Design the sliding sleeve that shapes a water cannon's spray and also carries its foam barrel. 40 a year.

Zero is the nozzle's lip, plus is downstream, with the sleeve fully forward; it travels 40 mm back. It rides on two plastic bands, 135.94 mm across, at −148 to −133 and −22 to −7. An O-ring for a 136 mm bore sits at −40. Forward, the sleeve must reach 44 past the lip for a jet; back, 4, for fog.

A drive lug meets its rear face at −155, with two M6 screws 81 out and ±18 across.

The barrel's collar has a 232 mm bore and stops at −30. Its bayonet groove, 246 across and 8.1 wide, is centred at −18 and takes four pins at 45° to the lug. A 6 mm index pin enters at −2, a quarter turn from the lug.

The barrel, full, weighs 25 kg and bends the sleeve with 155 N m about the lip.

Spray shape and seal both depend on one straight 136 mm bore, so the sleeve is turned, with bore and barrel spigot cut in the same chucking. 6061 keeps the moving mass down, and hard anodising protects the bore from the bands and grit.

The bore runs 199 mm, from −155 to +44, and stays on both bands and the O-ring over the full stroke. Chamfers at its ends let the O-ring in. The bands' middles are 126 mm apart, so the barrel's 155 N m presses each with about 1.2 kN, or 0.6 MPa. The front one also bears the weight of the barrel and of the sleeve's own 10.6 kg, 0.35 kN together, which makes about 1.6 kN, or 0.8 MPa.

Outside, a bell widens from 182 to 244 mm and ends in the shoulder that stops the collar. The spigot is 231.8 mm across and 40 mm long. It is solid down to the bore, which costs weight but gives depth for four pressed 8 mm pins that stand out 6 mm, and for a 6.2 mm index hole. Beyond it only a thin neck, 152 mm across, goes on to the end. Two M6 threads in the rear face take the lug.

CAD program (FreeCAD, mm):

```python
"""Pattern sleeve. z runs downstream, with the nozzle's lip at z = 430; the lug lies toward +x."""

import FreeCAD as App
import Part
from FreeCAD import Vector
from math import cos, radians, sin, tan

SIDES = (1, -1)  # right, left
PITCH = {3: 0.5, 4: 0.7, 5: 0.8, 6: 1, 8: 1.25, 10: 1.5, 12: 1.75, 16: 2, 20: 2.5}


def polar(r, angle, centre=(0, 0)):
    return centre[0] + r * cos(radians(angle)), centre[1] + r * sin(radians(angle))


SLIDE_D = 136
NOZZLE_LIP = 430
BELL_START = 275
BELL_RIM = 400
BELL_SPIGOT = 232
SPIGOT_END = 440
SLEEVE_END = NOZZLE_LIP + 44
BAYONET_PIN = (8, 20)
BAYONET_Z = 412
BAYONET_R = 122
PLUNGER_Z = 428
PLUNGER_HOLE = 6.2
COLLAR_R = 130
COLLAR_TAPER = 5
LUG_SCREWS = [(81, s * 18) for s in SIDES]


def collar_radius(s):
    return COLLAR_R - (s - BELL_RIM) * tan(radians(COLLAR_TAPER))


def holes(shape, d, places, depth, direction):
    """From the places into the piece."""
    return shape.cut([Part.makeCylinder(d / 2, depth, place, direction) for place in places])


def tapped(shape, d, places, depth, direction):
    """Blind threads, drilled three pitches deeper."""
    shape = holes(shape, d, places, depth, direction)
    return holes(shape, d - PITCH[d], places, depth + 3 * PITCH[d], direction)


def spin(*profile):
    """Revolves radii and heights about the z axis."""
    points = [Vector(r, 0, z) for r, z in profile]
    face = Part.Face(Part.makePolygon(points + points[:1]))
    return face.revolve(Vector(0, 0, 0), Vector(0, 0, 1), 360)


spigot, bore = BELL_SPIGOT / 2 - 0.1, SLIDE_D / 2
p = spin((bore + 1, BELL_START), (91, BELL_START), (93, BELL_START + 2), (96, 310), (116, 368), (122, 374), (122, BELL_RIM), (spigot, BELL_RIM), (spigot, SPIGOT_END - 1), (spigot - 1, SPIGOT_END),
         (bore + 8, SPIGOT_END), (bore + 8, SLEEVE_END), (bore + 1, SLEEVE_END), (bore, SLEEVE_END - 1), (bore, BELL_START + 3))
p = tapped(p, 6, [Vector(x, y, BELL_START) for x, y in LUG_SCREWS], 12, Vector(0, 0, 1))
for a in range(45, 360, 90):
    p = holes(p, BAYONET_PIN[0], [Vector(*polar(BAYONET_R, a), BAYONET_Z)], BAYONET_PIN[1] + 4, Vector(*polar(-1, a), 0))
p = holes(p, PLUNGER_HOLE, [Vector(0, -collar_radius(PLUNGER_Z) - 1, PLUNGER_Z)], 24, Vector(0, 1, 0))

result = p
Part.show(result)
```
